A battery drawer runs in two steel channels beneath a cart. We want the piece that hangs a channel from a cross beam.

Datum is the channel's back, which faces outboard. The channel is 70 mm high with 40 mm legs pointing inboard, toward the drawer. The beam is 150 mm wide, and its flat underside lies 84 mm above the channel's top. The drawer's rail moves past 43 mm inboard of the datum, and must stay free.

A roller inside the channel, 30 mm inboard of its back, pushes up or down with up to 3.5 kN as the drawer goes in and out. Each channel has three of these, so 240 a year. Beam and channel are both welded structure.

Load can come from above or below, so the hanger grips the channel on two sides. It is an L-shaped plate of 12 mm S235, laser-cut and set square to the channel. One edge lies on the channel's top and the other runs down its whole back, which gives welds in two directions.

The upper part is 72 mm wide and 84 mm high, to fill the space up to the beam. It covers 32 mm of the 40 mm top leg. Stopping 8 mm short leaves room for the weld and keeps 11 mm to the moving rail.

The roller's force acts 34 mm from the middle of this part. Bending gives 3,500 × 34/(12 × 72²/6) = 11.5 MPa and direct load 4 MPa, so 12 mm is set by easy welding rather than strength.

Behind the channel the plate tapers from 40 to 20 mm, as little load is left at its lower end.

The part in CadQuery (millimetres):

```python
"""Runner hanger. Hangs a runner, the drawer's channel, from a cross beam.

x runs outboard from the channel's back, y up from the tips of the cart's wheel flanges: the channel's top is at 421, the beam at 505.
"""

import cadquery as cq

RAIL_Z = 20  # height of the wheel flanges
DECK_Z = RAIL_Z + 750
HEAVY_T, PLATE_T = 15, 12  # deck, flanges, seats and slopes; webs and ribs
UNDER_DECK = DECK_Z - HEAVY_T
BEAM_H = 250
BEAM_Z = UNDER_DECK - BEAM_H
CELL_H = 335
TRAY_Z = RAIL_Z + 56
TRAY_T = 5
TRAY_H = TRAY_T + CELL_H
DRAWER_L = 2000
TRAY_RAIL_H = 70
TRAY_RAIL_Z = TRAY_Z + TRAY_H - TRAY_RAIL_H
ROLLER_LIFT = 40
RUNNER = (70, 40, 8, DRAWER_L)  # channel: height, legs, wall, length
RUNNER_Z = TRAY_RAIL_Z + ROLLER_LIFT
RUNNER_LOW, RUNNER_TOP = RUNNER_Z - RUNNER[0] / 2, RUNNER_Z + RUNNER[0] / 2
HANGER_BACK = 40

legs = RUNNER[1] - RUNNER[2]

result = (
    cq.Workplane("XY")
    .polyline([
        (0, RUNNER_LOW),
        (HANGER_BACK / 2, RUNNER_LOW),
        (HANGER_BACK, RUNNER_TOP),
        (HANGER_BACK, BEAM_Z),
        (-legs, BEAM_Z),
        (-legs, RUNNER_TOP),
        (0, RUNNER_TOP),
    ])
    .close()
    .extrude(PLATE_T)
)
```
